- Front of a hot-plug drive carrier. It carries a swinging lever and a sliding release button, and lets air through.
- Datum: x = 0 and z = 0 mid-bay (107.2 × 27.2 mm); y = 0 at the drive's front end, rearward positive.
- Steel tray behind: web at y −3.5, screw holes at x −38.5 and 47, z 0. A spring seat stands out from it at x 33.2–34.2, to y −8.7.
- Earthing fingers pass at z ±13.
- Front plane: y −12.5.
- Lever: 18 high, on a 2 × 24 pin along z at x −48.3, y −10.5. Shut, its back lies at y −10.2 and its tongue ends at x 19.6. It opens 90°; two claws (z ±5 to ±8.5) then have their stop face at x −45.1.
- Button: x 20.7–35.5, 19.1 high, moves 3 to the right. Its rear wings are 12 long, 1.5 thick, 22.4 high.
- 50 N on the pin, either way.
- 100,000 a year.

So many seats in one part call for a moulding; PBT-GF30 V0 is stiff enough to hold the pin. The block is 105.8 × 25.8 × 9 and clears the bay by 0.7 all round.

The lever lies in a recess 7.5 deep, over a 1.5 floor, and rests on a web at x 7. Cut-outs in the floor let the claws swing through, and two posts at x −45.1 stop them at 90°.

The pin sits in the lands above and below the recess, with 1.0 of plastic ahead of it. A 50 N pull shears four planes of about 1.0 × 2.6: 4.8 MPa. The pin hole needs side cores in the mould.

The button passes through an opening. A rear recess 15 long takes its 12 mm wings, so the recess's ends set the 3 mm travel both ways, and the tray behind keeps the button in. A 39 × 15 window admits air. Pockets from the back thin out the thick right-hand end.

The part in FreeCAD (millimetres):

```python
"""Carrier face."""

import math

import FreeCAD as App
import Part
from FreeCAD import Vector

FRONT = -12.5
T = 1.0
DRAFT = 0.6
SIDES = (-1, 1)
FACE, FACE_BACK, FACE_FLOOR, FACE_SCREW_X = (105.8, 25.8), -3.5, -5, (-38.5, 47)
PIVOT = (-48.3, -10.5)
LEVER_H = 18
LEVER_TIP = 17.3
LEVER_SPLIT = -10.2
LEVER_BACK = 3.2
CLAW_Z = (5, 8.5)
BUTTON_X = (20.7, 35.5)
BUTTON_H = 19
BUTTON_TRAVEL = 3
PIN_D = 2


def around(middle, size):
    return middle - size / 2, middle + size / 2


def block(x, y, z):
    """A box between limits."""
    return Part.makeBox(
        abs(x[1] - x[0]), abs(y[1] - y[0]), abs(z[1] - z[0]), Vector(min(x), min(y), min(z))
    )


def rounded(box, r):
    """A box with its edges along Y filleted."""
    return box.makeFillet(r, [e for e in box.Edges if abs(e.tangentAt(e.FirstParameter).y) > 0.9])


def drafted(y, u, v, depth, r=0):
    """A block between limits on the plane at y, which narrows as it leaves the plane."""
    lean = abs(depth) * math.tan(math.radians(DRAFT))

    def section(less, height):
        inset = r if r else less
        x0, x1 = min(u) + inset, max(u) - inset
        z0, z1 = min(v) + inset, max(v) - inset
        corners = [Vector(x, z, height) for x, z in ((x1, z1), (x0, z1), (x0, z0), (x1, z0))]
        if not r:
            return Part.makePolygon(corners + corners[:1])
        arcs = [
            Part.makeCircle(r - less, corner, Vector(0, 0, 1), 90 * i, 90 * (i + 1))
            for i, corner in enumerate(corners)
        ]
        edges = []
        for arc, following in zip(arcs, arcs[1:] + arcs[:1]):
            start = arc.valueAt(arc.LastParameter)
            stop = following.valueAt(following.FirstParameter)
            edges += [arc, Part.makeLine(start, stop)]
        return Part.Wire(edges)

    # drawn flat, then stood up so that the depth runs towards -Y
    solid = Part.makeLoft([section(0, -y), section(lean, depth - y)], True, True)
    solid.rotate(Vector(0, 0, 0), Vector(1, 0, 0), 90)
    return solid


deep = FACE_BACK - FRONT
end = BUTTON_X[1] + BUTTON_TRAVEL

face = (
    drafted(FACE_BACK, around(0, FACE[0]), around(0, FACE[1]), deep, 0.8)
    .cut(drafted(FRONT, (-60, LEVER_TIP + 2), around(0, LEVER_H + 0.7), FRONT - FACE_FLOOR))
    .cut(drafted(FRONT, (LEVER_TIP, end + 0.3), around(0, BUTTON_H + 0.7), -deep))
    .cut(drafted(FRONT, (end - 3, 44), around(0, 14.8), -deep, 2))
    .cut(block((BUTTON_X[0], BUTTON_X[0] + 12 + BUTTON_TRAVEL), (FACE_BACK - 1.8, FACE_BACK), (-11.4, 11.4)))  # the button's guide
    .cut(rounded(block(around(-14.5, 39), around(FACE_BACK, 4 * T), around(0, 15)), 2))
    .fuse(drafted(FACE_FLOOR, (7, 8.6), around(0, LEVER_H + 2), FACE_FLOOR - LEVER_SPLIT))  # the lever rests on this web
    .fuse(drafted(FACE_FLOOR, around(FACE_SCREW_X[0], 4.6), around(0, 4.6), 4.8, 2))
    .removeSplitter()
)

for s in SIDES:
    stop = PIVOT[0] + LEVER_BACK  # the open lever's claws pass through the floor and lie against these posts
    face = (
        face.cut(block((-60, stop), (FACE_FLOOR, FACE_BACK), (s * (CLAW_Z[0] - 0.4), s * (LEVER_H / 2 + 0.2))))
        .fuse(
            drafted(
                FACE_FLOOR,
                (stop, stop + 3),
                (s * CLAW_Z[0], s * (LEVER_H / 2 + 1)),
                FACE_FLOOR - PIVOT[1] - LEVER_BACK - 0.4,
            )
        )
        .cut(drafted(FACE_BACK, (45.5, 51.3), (s * 2.4, s * 11.3), deep - 2, 0.5))
        .cut(drafted(FACE_BACK, (40.5, 47), (s * 9, s * 11.2), deep - 2, 0.5))
        .removeSplitter()
    )

for x in FACE_SCREW_X:
    face = face.cut(Part.makeCylinder(1.85 / 2, 7, Vector(x, FACE_BACK, 0), Vector(0, -1, 0)))

face = (
    face.cut(rounded(block(around(49.6, 4.2), around(FRONT, 0.8), around(0, 21.6)), 0.5))
    .cut(Part.makeCylinder(PIN_D / 2, 2 * FACE[1], Vector(PIVOT[0], PIVOT[1], -FACE[1])))
    .removeSplitter()
)

result = face
Part.show(result)
```
